Cables rise out of a robot's turntable under a screwed-on hood, and the joint at its foot has to keep out dust and splashes. All sizes are radii and angles about the turntable's axis. A rebate 2 mm deep runs from 100.5 to 153.5 mm and 34° to each side of the middle, with 9 mm corner radii. Inside it a cable slot opens from 105.4 to 143.6 mm and a little over 28° each way. The hood's walls stand over 100 to 104 mm, over 150 to 154 mm, and beyond 32° at the ends. Its foot is drawn down until metal meets metal. The seal must survive being opened for cable work; 200 are used yearly.

The hood stops on metal, so the seal's squeeze depends only on its thickness and the 2 mm rebate. I choose closed-cell foam 3 mm thick, which is compressed by a third however hard the screws are pulled. It needs no holes for them.

The outline fills the rebate, which holds the gasket in place while the hood goes on. The window runs from 105 to 145 mm and 29° each way. It follows the slot closely at the inner edge and stands back a little more at the outer one, leaving bands 4.5 and 8.5 mm wide. Each long wall of the hood presses on about 3.5 mm of foam.

It is a flat shape, cut by laser from sheet, so it needs no die.

The part in CadQuery (millimetres):

```python
"""Hood gasket."""

import math
import cadquery as cq

GASKET = 3


def sin(angle):
    return math.sin(math.radians(angle))


def cos(angle):
    return math.cos(math.radians(angle))


def polar(r, angle):
    return r * cos(angle), r * sin(angle)


def sector(r0, r1, half, r):
    """Part of a ring, half degrees to each side of -x, with corners of r."""
    wedge = (
        cq.Workplane("XY")
        .polyline([(0, 0), polar(2 * r1, 180 - half), polar(2 * r1, 180 + half)])
        .close()
        .extrude(GASKET)
    )
    return (
        cq.Workplane("XY")
        .circle(r1)
        .circle(r0)
        .extrude(GASKET)
        .intersect(wedge)
        .edges("|Z")
        .fillet(r)
    )


HOOD_R = (100, 154)
HOOD_HALF = 34
SLOT_R, SLOT_HALF = (106, 143), 28  # for the cables
HOOD_REBATE = (HOOD_R[0] + 0.5, HOOD_R[1] - 0.5, HOOD_HALF, 9)  # for the hood's gasket: radii, half angle, corners

gasket = sector(*HOOD_REBATE).cut(sector(SLOT_R[0] - 1, SLOT_R[1] + 2, SLOT_HALF + 1, 8))

result = gasket
```
